- Ends the swing of an arm's turntable: a steel peg under the turntable runs against it. There is one at each end of travel.
- Stands on a 6 mm steel plate, whose top is the datum. The plate has a countersunk hole for an M6 screw from below.
- The peg is Ø6 and hangs from 66 down to 54 mm above the plate. The turntable's underside is at 66 mm.
- A rubber sleeve, 16 mm outside, 10.05 inside and 14 long, takes the blow and is to be held at the peg's height.
- The motor can press the peg on with 22 N m at 80 mm radius, which is 275 N, to the side.
- 200 a year; dry indoor air.

A sideways push of 275 N about 59 mm up tips the post with 16 N m, so the foot decides the shape. It is 24 mm across, with a 0.5 mm chamfer: the post tips over its rim, 11.5 mm from the screw, and pulls the M6 with 1.4 kN, well below its tightening force. A 10 mm post all the way down, chamfered alike, would pull it with 3.6 kN and see 190 MPa round its thread.

I turn it from 6061 bar. The 24 mm body ends at 50 mm, and a 10 mm spigot carries the rubber sleeve from there to 64 mm, which leaves 2 mm under the turntable and 10 mm of overlap with the peg. The sleeve is 0.05 mm loose on the spigot, so it is glued there; otherwise it could climb and rub on the turntable. At the spigot's foot the push gives about 25 MPa. The M6 thread in the base is 12 mm deep.

The part in build123d (millimetres):

```python
"""Stop post."""

import math
from collections import namedtuple
from functools import cache
from build123d import *

Z = Vector(0, 0, 1)
ORIGIN = [(0, 0, 0)]
CUT, FROM_MIN = Mode.SUBTRACT, (Align.CENTER, Align.CENTER, Align.MIN)
PITCHES = {2: 0.4, 2.5: 0.45, 3: 0.5, 4: 0.7, 5: 0.8, 6: 1, 8: 1.25, 12: 1}  # ISO coarse, except M12 x 1


def facing(spot, way, x_dir=None):
    """A place at spot whose z points along way."""
    return Location(Plane(origin=spot, z_dir=way, x_dir=x_dir))


def rounded(corners, r=0):
    with BuildSketch() as outline:
        Polygon(*corners, align=None)
        if r:
            fillet(outline.vertices(), r)
    return outline.sketch


def oblong(u0, u1, v0, v1, r=0):
    return rounded([(u0, v0), (u1, v0), (u1, v1), (u0, v1)], r)


def post(spots, way, d, height, mode=Mode.ADD):
    with Locations(*[facing(s, way) for s in spots]):
        Cylinder(d / 2, height, align=FROM_MIN, mode=mode)


def hole(spots, way, d, depth, lead=0):
    """Holes whose mouths lie at spots, on a face that looks along way; lead is the mouth's chamfer."""
    post(spots, -way, d, depth, CUT)
    if lead:
        with Locations(*[facing(s, -way) for s in spots]):
            Cone(d / 2 + lead, d / 2, lead, align=FROM_MIN, mode=CUT)


def tapped(spots, way, m, depth):
    """Blind threads, with the tap drill three pitches deeper."""
    hole(spots, way, m, depth)
    hole(spots, way, m - PITCHES[m], depth + 3 * PITCHES[m])


Round = namedtuple("Round", "start outside inside grooves edge", defaults=((), (), 0.3))


def contour(shape, inner=False):
    """The outer or inner profile as (radius, z), with each outside corner chamfered."""
    steps, out = (shape.inside, -1) if inner else (shape.outside, 1)
    if not steps:
        return [(0, shape.start), (0, shape.outside[-1][1])]
    radii, marks, points = [d / 2 for d, _ in steps], [shape.start, *(z for _, z in steps)], []
    for k, r in enumerate(radii):
        ends = []
        for z, other, way in ((marks[k], k - 1, 1), (marks[k + 1], k + 1, -1)):
            drop = (r - radii[other]) * out if 0 <= other < len(radii) else math.inf
            edge = shape.edge if r and drop > 1.5 * shape.edge else 0
            ends += [(r - out * edge, z), (r, z + way * edge)][::way] if edge else [(r, z)]
        points += ends
    return points


def turned(shape):
    revolve(Plane.XZ * rounded(contour(shape) + contour(shape, True)[::-1]), Axis.Z)
    for d, a, b in shape.grooves:
        revolve(Plane.XZ * oblong(d / 2, max(d for d, _ in shape.outside) / 2 + 1, a, b), Axis.Z, mode=CUT)


STOP_POST = Round(0, [(24, 50), (10, 64)], edge=0.5)


@cache
def make_stop_post():
    with BuildPart() as stop:
        turned(STOP_POST)
        tapped(ORIGIN, -Z, 6, 12)
    return stop.part


result = make_stop_post()
```
